- Sets the height of a ball nut's housing under a carriage, so that the nut runs level with the screw's bearings. One goes on top of each wing of the housing, between it and the carriage's underside.
- The height to make up differs from axis to axis: 0.4 to 0.6 mm, to within 0.02.
- Datum: the screw's axis (y) and the carriage's middle (x). The wing's face runs from x 4.5 to 40.5 and from y 19 to 40.
- Through each wing: M4 screws at x 10 and 35, y 34.5; a 4 mm dowel at x 29, y 24; a grease way 2.5 mm wide at x 23, y 23, on one side only.
- The screws clamp it. The dowels carry up to 1900 N of thrust past it.
- Grease and oil around it.
- 600 a year are fitted.

Fitting by choice is cheaper here than machining every housing to 0.02 mm. So the shim is cut from rolled stock, kept in steps of 0.02 from 0.4 to 0.6, with 0.5 as the middle size. Stainless 304 needs no coating, which would change the height.

It covers the wing, 36 x 20.5 mm, so the clamped face is supported almost all over and the housing can't tip. The inner edge stays 0.5 mm clear of the wing's root.

The screw holes are 4.5. The dowel hole is 4.3, so the pin passes freely and locates the housing, not the shim. The grease hole is 2.5, like the way it joins. Only one side needs it, but with it in both, one shape turned over serves either wing. The blanks are laser-cut and tumbled, since a burr would spoil the height.

CAD program (FreeCAD, mm):

```python
"""Housing shim."""

import FreeCAD as App
import Part
from FreeCAD import Vector

SIDES = (-1, 1)
CLEAR = {3: 3.4, 4: 4.5, 5: 5.5}
BAR_R = 1
NUT_POCKET_Y = 19.5
GREASE_X = 23
GREASE_Y = 23
GREASE_D = 2.5
HOUSING_X = 4.5
HOUSING_L = 36
WING_Y = 40
SHIM_T, SHIM_PIN_HOLE = 0.5, 4.3  # picked from 0.4 to 0.6 in steps of 0.02, to bring the nut level with the bearings
HOUSING_SCREWS = [(x, s * 34.5) for x in (10, 35) for s in SIDES]
HOUSING_DOWELS = [(29, s * 24) for s in SIDES]

SHIM_HOLES = [(x, y, d) for d, spots in ((CLEAR[4], HOUSING_SCREWS), (SHIM_PIN_HOLE, HOUSING_DOWELS), (GREASE_D, [(GREASE_X, GREASE_Y)])) for x, y in spots if y > 0]

part = Part.makeBox(HOUSING_L, WING_Y - NUT_POCKET_Y, SHIM_T, Vector(HOUSING_X, NUT_POCKET_Y, 0))
part = part.makeFillet(BAR_R, [e for e in part.Edges if e.BoundBox.ZLength > SHIM_T / 2])
for x, y, d in SHIM_HOLES:
    part = part.cut(Part.makeCylinder(d / 2, SHIM_T, Vector(x, y, 0)))

result = part
Part.show(result)
```
